Half a turn of a hand key has to clamp a tool with 25 kN or more and leave it clamped. Your part is the shaft that does this, lying across a hollow spindle and working a drawbar through a window.

From the spindle's axis: the walls run from 12.5 to 19 mm, with an 18 mm hole on the key's side and an 11.5 mm hole opposite. The 18 mm hole is sunk on across the round 25 mm bore, to 12.2 mm on the far side. The drawbar is 18.6 mm thick, centred, and its window can be up to 17 mm wide. It needs about 3 mm of stroke, and tools vary by several tenths.

A 9.8 mm hexagon driver brings 70 Nm. It stops 11.5 mm from the axis and may arrive 4° out of line. A keeper lies over the shaft's shoulder at 16.5 mm and reaches to 7 mm from the shaft's own axis. Design for 35 kN, as a fresh coat of grease raises the pull. The spindle turns at 6,000 rpm.

The shaft must go in from the key's side, so the eccentric has to pass the 18 mm hole. A radius of 7.38 plus 1.6 mm throw makes 8.98, just the large journal's radius, and gives 3.2 mm of stroke.

A plain eccentric would not hold over the spread of tools. The last 75° is therefore a flank with 0.75 mm throw that rises 0.9 mm. Friction acts at about 8.5 mm on the flank and 7.4 mm in the seats, so it holds down to 0.75 / 15.9 = 0.05. At 0.1, 70 Nm gives about 30 kN.

At 35 kN the small seat carries 17,000 / (11.5 x 5.5) = 270 MPa. That calls for hardened S7, turned on three centres, ground, and phosphated against galling. Radii of 1.5 and 0.8 mm ease the steps to the journals. The hexagon socket has a 12 mm countersink to find the driver, and a drilling takes grease to the window.

The part in CadQuery (millimetres):

```python
"""Camshaft."""

import cadquery as cq
from math import cos, radians, sin, tan

FIT = 0.04
THROW = 1.6
OVER = 10
TO_STOP = 75
JOURNAL_D, ECCENTRIC_D, TIP_D, RIM_D = 18, 14.8, 11.5, 13.6
FLANK_D, FLANK_THROW, FLANK_ANGLE = 17, 0.75, 127  # locking flank: it lifts 0.9 over the last 75 degrees, and locks itself down to a friction of 0.05
ECCENTRIC_AT, FLANK_AT = [(r * cos(radians(angle)), r * sin(radians(angle))) for r, angle in ((THROW, TO_STOP - OVER), (FLANK_THROW, FLANK_ANGLE))]
CAM_END, CAM_SHOULDER, CAM_FLOOR, CAM_CHEEK, CAM_STEP, CAM_TIP, CAM_MOUTH = 17.7, 16.4, 11.5, 9.5, -12, -18, 12
TIP_R, CHEEK_R = 1.5, 0.8  # radii where the eccentric meets the small and the large journal
GREASE_D, OUTLET_D = 2, 1.5
HEX = 10
HEX_DEEP = 6.5

TIP_CORNER = ((TIP_D - FIT) / 2, CAM_STEP + TIP_R)
CAM_ROUNDS = [(FLANK_AT, (FLANK_D - FIT) / 2), (ECCENTRIC_AT, (ECCENTRIC_D - FIT) / 2)]
CAM_OUT = [((JOURNAL_D - FIT) / 2, TIP_CORNER[1]), ((JOURNAL_D - FIT) / 2, CAM_SHOULDER), (RIM_D / 2, CAM_SHOULDER), (RIM_D / 2, CAM_END)]
CAM_IN = [(0, CAM_FLOOR), (HEX / 2 + 0.05, CAM_FLOOR), (HEX / 2 + 0.05, CAM_END - (CAM_MOUTH - HEX) / 2 + 0.05), (CAM_MOUTH / 2, CAM_END)]  # the countersink finds the driver within 4 degrees
GREASE_AXIS = (sin(radians(FLANK_ANGLE - 90)), -cos(radians(FLANK_ANGLE - 90)), 0)  # in the camshaft


def drilled(d, depth):
    return (
        cq.Workplane("XZ")
        .polyline([(0, 0), (0, -depth - d / 2 * tan(radians(20))), (d / 2, -depth), (d / 2, 0)])
        .close()
        .revolve(360, (0, 0), (0, 1))
    )


cam = (
    cq.Workplane("XZ")
    .moveTo(0, CAM_TIP)
    .lineTo(TIP_CORNER[0] - 0.3, CAM_TIP)
    .lineTo(TIP_CORNER[0], CAM_TIP + 0.3)
    .lineTo(TIP_CORNER[0], TIP_CORNER[1] - TIP_R)
    .tangentArcPoint((TIP_CORNER[0] + TIP_R, TIP_CORNER[1]), relative=False)
    .polyline(CAM_OUT + CAM_IN[::-1], includeCurrent=True)
    .close()
    .revolve(360, (0, 0), (0, 1))
)

for centre, r in CAM_ROUNDS:  # the locking flank, and the eccentric whose top it cuts back
    ring = (
        cq.Workplane("XY", origin=(*centre, CAM_TIP))
        .circle(r + JOURNAL_D)
        .circle(r)
        .extrude(CAM_CHEEK - CAM_TIP)
        .faces(">Z")
        .edges(cq.selectors.RadiusNthSelector(0))
        .fillet(CHEEK_R)
    )
    cam = cam.cut(ring)

socket = (
    cq.Workplane("XY", origin=(0, 0, CAM_FLOOR + 0.5))
    .polygon(6, HEX / cos(radians(30)))
    .extrude(HEX_DEEP)
)
cam = cam.cut(socket)
cam = cam.cut(drilled(GREASE_D, CAM_FLOOR + GREASE_D).translate((0, 0, CAM_FLOOR)))  # grease way to the window, where bending is least

outlet = (
    cq.Workplane(cq.Plane(origin=(0, 0, 0), xDir=(0, 0, 1), normal=GREASE_AXIS))
    .circle(OUTLET_D / 2)
    .extrude(ECCENTRIC_D)
)
cam = cam.cut(outlet)

result = cam
```
